Pilots pull a quadcopter's battery plug with up to 25 N, and its fixed half must stay put behind the roof. That half is an XT30 housing, 10.2 x 5.2 x 9.5 mm, which faces aft and 27° up and goes in from the front with its leads soldered on. Take the datum midway between two 4 mm posts at x = ±10.2, on top of the antenna mount below, y aft and z up. The middle of the housing's back is at y = 5.4, z = 5.3, where a stop on that mount takes the push of plugging in. The roof plate closes down at z = 6, notched to 6.7 mm either side of the centre line. An antenna tube runs parallel below, its axis 7.2 mm under the plug's and its top 3.25 mm above its own axis. One is needed for each of 1,000 aircraft a year.

The pull acts out of the open end, so the housing needs a positive stop there. I put it in a closed tube with a lip all round its rim, 0.5 mm inward and 0.8 mm thick. In shear the lip sees 25 / (30.8 x 0.8) = 1.0 MPa, which moulded TPU carries.

The way in is 10.6 mm wide, then the pocket narrows until it grips the housing by 0.05 mm a side at the rim. The walls are 1.2 mm, which leaves 0.15 mm above the antenna tube.

Two webs carry the tube from sleeves bored 3.9 mm, a push fit on the posts. The sleeves are 6.2 mm high in the 6 mm space, so the roof plate squeezes them and no screw of their own is needed. The space between the webs is open for the leads.

CAD program (CadQuery, mm):

```python
"""Plug holder. A closed tube for the XT30 plug, on two webs. The plug, with its leads on, is pushed in from the front up to the lip;
as the holder slides down the posts, the stop on the antenna mount comes in behind it."""

import math
import cadquery as cq

BAY_H = 20
POST_D = 4
TAIL_X = 10.2
SQUEEZE = 0.1  # the sleeves' bores and the pocket's rim end are this much smaller across than what they grip
LEAD_IN = 0.5
SLEEVE_D, SLEEVE_BORE, SLEEVE_MOUTH = 6.8, POST_D - SQUEEZE, 4.5  # a push fit on the posts
GPS_H, MAST_H = 7.5, 6.5
PLUG_H = BAY_H - GPS_H - MAST_H
STACK_SQUEEZE = 0.2  # the sleeves stand this proud of the posts, so that the roof plate clamps them and the antenna mount below
MAST_AT = (2, 2)
MAST_TILT = 27
MAST_LENGTH = 29
XT30, XT30_LENGTH = (10.2, 5.2), 9.5  # XT30 standard, housing of the male plug
PLUG_AT = (7.5, 7.2)  # middle of the housing's back: behind the battery's deck, facing aft over the antenna
PLUG_WALL, PLUG_CORNER = 1.2, 0.4
PLUG_WAY_IN = XT30[0] + 0.4  # between the webs; from here the pocket narrows to grip the housing
PLUG_LIP, PLUG_LIP_T = 0.5, 0.8  # all round the housing's rim: takes the pull of unplugging
PLUG_WEB_END = 13
ROOM = 100  # larger than the whole part, for trimming


def both_sides(half):
    """A symmetric polygon from its left half."""
    return half + [(-x, y) for x, y in reversed(half) if x]


def pairs(*points):
    return [(side * x, y) for x, y in points for side in (1, -1)]


def on_mast(along, up):
    """A place (y, z) on the antenna mount."""
    tilt = math.radians(MAST_TILT)
    return (MAST_AT[0] + along * math.cos(tilt) - up * math.sin(tilt), MAST_AT[1] + along * math.sin(tilt) + up * math.cos(tilt))


def sleeves(diameter, height):
    return cq.Workplane("XY").pushPoints(pairs((TAIL_X, 0))).circle(diameter / 2).extrude(height)


def post_bores(height):
    """What the tail posts take out of a holder, with a lead-in below."""
    cone = cq.Solid.makeCone(SLEEVE_MOUTH / 2, SLEEVE_BORE / 2, (SLEEVE_MOUTH - SLEEVE_BORE) / 2)
    mouths = cq.Workplane("XY").pushPoints(pairs((TAIL_X, 0))).eachpoint(lambda loc: cone.moved(loc))
    return sleeves(SLEEVE_BORE, height).union(mouths)


def across_mast(along, up=0, z=0):
    """The plane square to the antenna tube, with y upward; z is where the piece's own origin lies above the antenna mount's."""
    tilt = math.radians(MAST_TILT)
    origin = cq.Vector(0, *on_mast(along, up)) - cq.Vector(0, 0, z)
    return cq.Plane(origin, xDir=(-1, 0, 0), normal=(0, math.cos(tilt), math.sin(tilt)))


back = across_mast(*PLUG_AT, MAST_H)
rim = across_mast(PLUG_AT[0] + XT30_LENGTH, PLUG_AT[1], MAST_H)
width, height = (size + 2 * PLUG_WALL for size in XT30)

# webs, only from the tube's underside up
webs = (
    cq.Workplane("XY")
    .polyline(both_sides([(TAIL_X, 0), (TAIL_X + SLEEVE_D / 3, SLEEVE_D / 3), (width / 2, PLUG_WEB_END)]))
    .close()
    .extrude(PLUG_H)
    .intersect(cq.Workplane(back).center(0, (ROOM - height) / 2).box(ROOM, ROOM, ROOM))
)

tube = (
    cq.Workplane(rim)
    .workplane(offset=PLUG_LIP_T)
    .polyline(
        both_sides([(width / 2, -height / 2), (width / 2, height / 2 - PLUG_CORNER), (width / 2 - PLUG_CORNER, height / 2)])
    )
    .close()
    .extrude(-MAST_LENGTH)
)

way_in = cq.Workplane(back).rect(PLUG_WAY_IN, 2 * height).extrude(-MAST_LENGTH)

grow = PLUG_WAY_IN - XT30[0]
pocket = (
    cq.Workplane(back)
    .rect(XT30[0] + grow, XT30[1] + grow)
    .workplane(offset=2 * LEAD_IN)
    .rect(*XT30)
    .workplane(offset=XT30_LENGTH - 2 * LEAD_IN)
    .rect(XT30[0] - SQUEEZE, XT30[1] - SQUEEZE)
    .loft(ruled=True)
)

lip_opening = cq.Workplane(rim).rect(XT30[0] - 2 * PLUG_LIP, XT30[1] - 2 * PLUG_LIP).extrude(PLUG_LIP_T)

result = (
    webs.union(tube)
    .intersect(cq.Workplane("XY").box(ROOM, ROOM, ROOM, centered=(True, False, False)))
    .union(sleeves(SLEEVE_D, PLUG_H + STACK_SQUEEZE))
    .cut(post_bores(PLUG_H + STACK_SQUEEZE))
    .cut(way_in)
    .cut(pocket)
    .cut(lip_opening)
)
```
